Holds a small servo motor across a robot's forearm, where it turns the wrist through a belt.

All positions are from the motor's axis. The motor is 28 mm square, with a 20 mm pilot and two M2.5 clearance holes at (11.7, −11.7) and (−11.7, 11.7); its screws come from the motor's side and nothing behind can take a nut. It hangs through a window in the forearm's flat side, about 33 mm along x by 30 mm. The forearm has two M3 threads beside the window, at (21, 12) and (−21, −12).

For belt tension the motor must shift 1.5 mm either way along x and then be locked. At rated torque the belt pulls with 12 N, plus preload, 9 mm from the motor's face. Indoors, under a cover. Make 1,000 a year.

Two screws at opposite corners suggest a square plate with two ears, laser cut from DC01 sheet, tapped in a jig, deburred and zinc plated.

The motor's screws thread into the plate, and 2.5 mm of steel gives M2.5 between five and six turns.

The body is 32 by 33 mm round a 20.2 mm hole for the pilot. Along x it is narrower than the window, so the ears do the carrying. They are 9 mm wide and reach 27.5 mm from the axis, onto solid metal beside the window. Each has a slot 3.4 mm wide with 3 mm between its end centres, which gives the 1.5 mm either way. Beyond the end of each slot 3.3 mm of steel is left.

The part in CadQuery (millimetres):

```python
"""Wrist motor plate."""

import cadquery as cq

CLEAR = 3.4  # M3
SIDE, PCD, SCREW, PILOT, PLATE = 28, 33, 2.5, 20, 2.5  # plate: the gauge of the sheet that carries it
TAKE_UP = 3
PITCH_EARS = [(21, 12), (-21, -12)]
EAR_SCREW = 3

# A square plate with a slotted ear at two opposite corners.
(x, y), half = PITCH_EARS[0], SIDE / 2 + 2
top, low, end = max(half - 1, y + 1.5 * EAR_SCREW), y - 1.5 * EAR_SCREW, x + TAKE_UP / 2 + 5
side = [(half, -top), (half, low), (end, low), (end, top)]

result = (
    cq.Workplane("XY")
    .polyline(side + [(-u, -v) for u, v in side])
    .close()
    .extrude(PLATE)
    .edges("|Z")
    .fillet(2)
    .faces(">Z")
    .workplane(origin=(0, 0, 0))
    .tag("top")
    .hole(PILOT + 0.2)
    .workplaneFromTagged("top")
    .pushPoints(PITCH_EARS)
    .slot2D(TAKE_UP + CLEAR, CLEAR)
    .cutThruAll()
    # motor threads
    .workplaneFromTagged("top")
    .polarArray(PCD / 2, -45, 360, 2)
    .hole(SCREW)
)
```
